A flat ribbon cable, 0.9 mm thick and 7.2 mm high, stands on edge along the inside of a steel flange in a tape robot, and a light spring must keep it there. The spring is held by one M3 screw on a standoff whose top is the datum. The flange's inner face is 16.8 mm from the screw's axis, and the ribbon stands from 0.6 to 7.8 mm above the datum. A plastic fence, 7 mm high, curves round the screw from the flange's side to behind it: a quarter circle of 20 mm inside radius, whose centre lies 12 mm further along the flange than the screw and 9 mm further from the flange. The ribbon should be pressed about 40 mm further along the flange than the screw, with a few tenths of a newton, so that it is neither creased nor worn. The pressure must be adjustable at assembly. Nothing may stand higher than 8 mm. 3,000 a year, 10 to 40 °C.

A long thin leaf gives a small force that hardly changes with position. I cut it from hard 301 stainless strip, 0.3 mm thick, and bend the leaf up square from a small foot. The bend's inside radius is 1.2 mm, four thicknesses, because hard strip cracks on a tight one.

The leaf is 4.5 mm high and 44 mm long up to the bend at its end, and 40 mm of that is free beyond its root. Its stiffness is 3 x 190,000 x 0.0101/40³ = 0.09 N/mm, so 3 mm of deflection presses with about 0.3 N. It stands from 2.5 to 7 mm above the foot's underside, within the ribbon's height.

The single 3.4 mm hole is the adjustment: the fitter turns the spring about its screw until the leaf touches the ribbon, then about 4° further for the 3 mm of deflection, and tightens. One corner of the foot is cut obliquely, and clears the fence by 1 mm; left square, it would touch. The leaf's root comes nearer, to about 0.25 mm, so the fitter first draws the foot away from the fence as far as its hole allows.

The leaf comes to the ribbon at 12 to 14°, so the cut edge of a straight end would bear on the insulation and could wear it. The leaf therefore goes on 3 mm past its 44 mm, with that piece bent 30° away from the ribbon on the same 1.2 mm inside radius. The smooth outside of the bend does the pressing, and the cut edge stands about 0.7 mm clear of the ribbon.

CAD program (CadQuery, mm):

```python
"""Ribbon spring. Its leaf presses the ribbon's standing run on the left flange; it is turned on its screw, the origin, until it does."""

import math
import cadquery as cq

M3_CLEAR = 3.4
SPRING_LONG = 44
SPRING_THICK = 0.3
END_LONG, END_ANGLE = 2.3, 30  # the leaf's end: its straight piece past the bend, which takes 0.7 more

radius, half = 4 * SPRING_THICK, 4
setback, face = radius + SPRING_THICK, -half - 1.5


def end_point(r, angle, along=0):
    """A point of the leaf's end: on the bend of radius r, then along its tangent."""
    a = math.radians(angle)
    return (
        face + setback - r * math.cos(a) + along * math.sin(a),
        SPRING_LONG + r * math.sin(a) + along * math.cos(a),
    )


plate = (
    cq.Workplane("XY")
    .polyline([(face + setback, 0), (face + setback, -1), (-2, -3.2), (3.2, -3.2), (3.2, half), (face + setback, half)])
    .close()
    .moveTo(0, 0)
    .circle(M3_CLEAR / 2)
    .extrude(SPRING_THICK)
)

diagonal = math.sqrt(0.5)
fold = (
    cq.Workplane("XZ")
    .moveTo(face + setback, 0)
    .threePointArc((face + setback - setback * diagonal, setback - setback * diagonal), (face, setback))
    .lineTo(face + SPRING_THICK, setback)
    .threePointArc((face + setback - radius * diagonal, setback - radius * diagonal), (face + setback, SPRING_THICK))
    .close()
    .extrude(-half)
)

leaf = (
    cq.Workplane("YZ", origin=(face, 0, 0))
    .polyline([(0, setback), (half, setback), (half, setback + 1), (SPRING_LONG, setback + 1), (SPRING_LONG, 7), (0, 7)])
    .close()
    .extrude(SPRING_THICK)
)

# The end bends away from the ribbon, so that the bend's smooth outside presses and not the cut edge.
end = (
    cq.Workplane("XY", origin=(0, 0, setback + 1))
    .moveTo(face, SPRING_LONG)
    .threePointArc(end_point(setback, END_ANGLE / 2), end_point(setback, END_ANGLE))
    .lineTo(*end_point(setback, END_ANGLE, END_LONG))
    .lineTo(*end_point(radius, END_ANGLE, END_LONG))
    .lineTo(*end_point(radius, END_ANGLE))
    .threePointArc(end_point(radius, END_ANGLE / 2), (face + SPRING_THICK, SPRING_LONG))
    .close()
    .extrude(7 - setback - 1)
)

result = plate.union(fold).union(leaf).union(end)
```
